This is the main shell of a robot's electrical cabinet: back, top, bottom and door frame. Separate 2 mm end walls and a door complete it.

Datum: the middle of four M8 threads in the robot's pedestal, 490 mm wide by 260 mm high.

- Inside goes a panel 516 × 282 mm, put in from the front, its face 15 mm off the pedestal. Servo drives with plugs stand 184 mm off the panel; their motor leads, up to 11 mm thick, leave the plugs upward.
- Contents weigh about 15 kg and hang on the same four screws.
- Door: six M4 screws, 220 mm apart in rows 304 mm apart, on a gasket 16 mm wide along top and bottom. At the ends it is 4 mm wide and reaches 2 mm deeper, onto the edges of the end walls.
- Cables leave upward through a sealing frame, 105 mm to the left and 80 mm off the pedestal; opening 104 mm from back to front by 30 mm, four M4 at 116 × 34 mm.
- Room: 180 mm up with the frame, 200 mm down.
- Granulate dust, up to 40 °C. 120 a year.

I fold back, top, bottom and both door lips from one 2 mm DC01 sheet. Only the end walls then need welding, and no seam lies on the top, where dust settles. Sheet and press brake need no tooling at 120 a year.

The shell is 540 mm long, 330 high and 230 deep. The drives' plugs end 199 mm from the pedestal, so the depth leaves 31 mm free in front of them. That would be too little to bend a motor lead in, but these leave upward. The height puts the top 165 mm above the datum, with room for the sealing frame.

The lips turn inward by 22 mm. That gives the 16 mm gasket a flat seat past the bend, and leaves an opening of 286 mm, through which the 282 mm panel just passes.

Two-millimetre sheet is too thin to tap, so the door and cable-frame holes take pressed-in M4 nuts. The four 9 mm holes in the back let the panel's M8 screws go straight into the pedestal; the shell is only clamped between. It is powder coated after welding.

The part in OpenSCAD (millimetres):

```openscad
// Control box, drawn lying on its back: x to the right, y up the pedestal, z from the pedestal to the door. So up here points to the door, and back to the box's top.

$fn = 96;
eps = 0.01;

CLEAR_M8 = 9;
CLINCH_M4 = 5.4;  // hole for a self-clinching nut
COLUMN_W = 220;
SHEET = 2;
Z_CHAIN_AT = [190, -2435, 607];
BOX = [540, 330, 230];
BOX_LIP = 22;
BOX_SCREWS = [490, 260];
DOOR_SCREWS = [220, 304];
OUTLET_X = -105;
OUTLET = [104, 30];
ENTRY_SCREWS = [116, 34];
BEND = 1.5 * SHEET;  // radius at the middle of the sheet


module grid(dx, dy) {
    for (i = [-1, 1], j = [-1, 1])
        translate([i * dx / 2, j * dy / 2, 0]) children();
}

// A hole from z = 0 down.
module drill(d, depth) {
    translate([0, 0, -depth - eps])
        cylinder(d = d, h = depth + 2 * eps);
}

// A slot from z = 0 down.
module slot(length, width, depth) {
    translate([0, 0, -depth - eps])
        linear_extrude(depth + 2 * eps)
            hull()
                for (i = [-1, 1])
                    translate([i * (length - width) / 2, 0]) circle(d = width);
}

module rounded(size, r) {
    offset(r = r) offset(delta = -r) square(size, center = true);
}

// The section of the bent sheet, in y and z.
module section() {
    h = BOX[1];
    d = BOX[2];
    difference() {
        translate([0, d / 2])
            difference() {
                rounded([h, d], BEND + SHEET / 2);
                rounded([h - 2 * SHEET, d - 2 * SHEET], BEND - SHEET / 2);
            }
        // between the lips
        translate([BOX_LIP - h / 2, d - 2 * SHEET])
            square([h - 2 * BOX_LIP, 3 * SHEET]);
    }
}

// On the box's top, with z out of it and x towards the door.
module outlet_place() {
    translate([OUTLET_X, BOX[1] / 2, Z_CHAIN_AT[0] - COLUMN_W / 2])
        rotate([-90, 0, 0]) rotate([0, 0, -90]) children();
}

module control_box() {
    difference() {
        rotate([90, 0, 90])
            linear_extrude(BOX[0], center = true) section();

        translate([0, 0, SHEET])
            grid(BOX_SCREWS[0], BOX_SCREWS[1]) drill(CLEAR_M8, SHEET);

        for (k = [-1, 0, 1], s = [-1, 1])
            translate([k * DOOR_SCREWS[0], s * DOOR_SCREWS[1] / 2, BOX[2]])
                drill(CLINCH_M4, SHEET);

        outlet_place() {
            grid(ENTRY_SCREWS[0], ENTRY_SCREWS[1]) drill(CLINCH_M4, SHEET);
            slot(OUTLET[0], OUTLET[1], SHEET);
        }
    }
}

control_box();
```
